- Carries all the devices of a wall-mounted solar combiner box; lifts out through a 636 × 488 mm door opening.
- Datum: x from the box's middle, height from its underside, mm.
- Hangs on M6 studs at x ±305, heights 62 and 520, with 18.5 free behind.
- M4 screws from the front: x −297, −97, 103 at 292; −207, −87, 33 at 374; −289, −249 at 450; −225, 87 at 115 and 153; −224.5, 62.5 at 417 and 507; 158, 228 at 260 and 383 (breaker).
- M5 earth screw −233/234; M6 screw from behind 215/488.
- Welded on behind: M6 earth stud 60/325; M5 studs for lead clips 143/370, 0/353, −110/353, −220/353, −267/430.
- A 298 × 60 aluminium stem passes through, centred −81/462.
- Grommets for 10 mm holes: 77/466, 94/466, 78/372, 96/372, 114/372, 78/222, 93/222, 110/222, −276/516, −258/516, −256/234, −229/194.
- Load: 9 kg; two cable cores each pull the breaker down with 285 N, 56 in front.
- Inside a sealed box; 2,000 a year.

The plate has to slip through the door opening, so it is 630 × 478 mm: 3 mm free at each side and 5 mm above and below.

It is a flat laser-cut blank of 2 mm DC01. With so many holes and only 2,000 plates a year, a punching die isn't worth having. The studs behind are welded on first. Powder coating then protects the plate, with the earth point and the studs left bare.

Only 18.5 mm is free behind, so no spanner reaches a nut there once the plate hangs. The M4 and M5 holes are therefore 5.4 and 6.4 mm, for self-clinching nuts pressed in from the back, and their screws go in from the front. The two cores tip the breaker with 2 × 285 N × 56 mm. Over the 123 mm between its screw rows that is 260 N, or about 130 N on each upper screw, pulling its nut against the sheet.

The window is 302 × 64 mm and leaves 2 mm all round the stem. The holes for the hanging studs are 8 mm, so four welded M6 studs needn't be exact.

One grommet hole is 3 mm from its place in the brief, at 81/372 instead of 78/372. The sensor rail, screwed on at height 374, ends at x 73, but the 13.5 mm lip of a grommet at 78/372 begins at 71.25, so the rail's end would sit 1.75 mm onto the lip and not lie flat. At 81/372 there is 1.25 mm to the rail and 1.5 mm to the next grommet's lip, and the flexible lead takes up the 3 mm.

The model, in FreeCAD:

```python
"""Mounting plate."""

import FreeCAD as App
import Part
from FreeCAD import Vector

CLEAR = {3: 3.4, 4: 4.5, 5: 5.5, 6: 6.6, 8: 9}  # clearance holes
PLATE_W = 630
PLATE_H = 478
PLATE_T = 2
PLATE_MID = 291
PLATE_STUDS = [(sx * (PLATE_W / 2 - 10), PLATE_MID + sz * (PLATE_H / 2 - 10)) for sx in (-1, 1) for sz in (-1, 1)]
PLATE_EARTH = (-233, 234)
GROMMET_HOLE = 10
GROMMETS = {
    "plus surge": (77, 466), "plus sense": (94, 466),
    "arrester plus": (81, 372), "arrester earth": (96, 372), "arrester minus": (114, 372),  # the first clears the sensor rail's end
    "alarm": (78, 222), "minus surge": (93, 222), "minus sense": (110, 222),
    "bay plus": (-276, 516), "bay minus": (-258, 516),
    "monitor": (-256, 234), "earth": (-229, 194),
}
BRACKET_SCREWS = [(28, -19), (28, 19)]
MINUS_ROW, PLUS_ROW, SENSOR_ROW, SPARE_ROW = 134, 292, 374, 450
ROWS_X = -97
SENSOR_RAIL_X = -87
SPARE_RAIL_X = -269
BRACKETS = [ROWS_X - 156, ROWS_X + 156]
RAIL_SCREWS = [(ROWS_X + x, PLUS_ROW) for x in (-200, 0, 200)]
RAIL_SCREWS += [(SENSOR_RAIL_X + x, SENSOR_ROW) for x in (-120, 0, 120)]
RAIL_SCREWS += [(SPARE_RAIL_X + x, SPARE_ROW) for x in (-20, 20)]
DIODE_ROW = 462
CATHODE = 26
SPREADER_X = -81
SPREADER_L = 298
SPREADER_W = 102
SPREADER_SCREWS = [(sx * (SPREADER_L / 2 - 5.5), sy * (SPREADER_W / 2 - 6)) for sx in (-1, 1) for sy in (-1, 1)]
WINDOW = (SPREADER_L + 4, 64)
BREAKER_X = 193
BREAKER_ROW = 321.5
POLE_PITCH = 35
WELL_Y = 65.5
BREAKER_SCREWS = [(sx * POLE_PITCH, sy * (WELL_Y - 4)) for sx in (-1, 1) for sy in (-1, 1)]
TOP_BAR_ROW = DIODE_ROW + CATHODE
POST_X = 215
PLATE_NUTS = {
    4: [*RAIL_SCREWS, *[(b + x, MINUS_ROW + y) for b in BRACKETS for x, y in BRACKET_SCREWS],
        *[(SPREADER_X + x, DIODE_ROW + y) for x, y in SPREADER_SCREWS], *[(BREAKER_X + x, BREAKER_ROW + y) for x, y in BREAKER_SCREWS]],
    5: [PLATE_EARTH],
}
CLINCH = {3: (4.2, 6.3, 1.5), 4: (5.4, 7.9, 2), 5: (6.4, 8.7, 2)}


def rounded_box(x, y, width, height, radius):
    box = Part.makeBox(width, height, PLATE_T, Vector(x - width / 2, y - height / 2, -PLATE_T))
    corners = [e for e in box.Edges if e.BoundBox.ZLength > PLATE_T / 2]
    return box.makeFillet(radius, corners)


holes = {**{CLINCH[d][0]: places for d, places in PLATE_NUTS.items()}, CLEAR[6]: [(POST_X, TOP_BAR_ROW)], 8: PLATE_STUDS, GROMMET_HOLE: GROMMETS.values()}
cuts = [rounded_box(SPREADER_X, DIODE_ROW, *WINDOW, 2)]
for d, places in holes.items():
    for x, y in places:
        cuts.append(Part.makeCylinder(d / 2, PLATE_T + 2, Vector(x, y, -PLATE_T - 1)))
plate = rounded_box(0, PLATE_MID, PLATE_W, PLATE_H, 2).cut(cuts)

result = plate
Part.show(result)
```
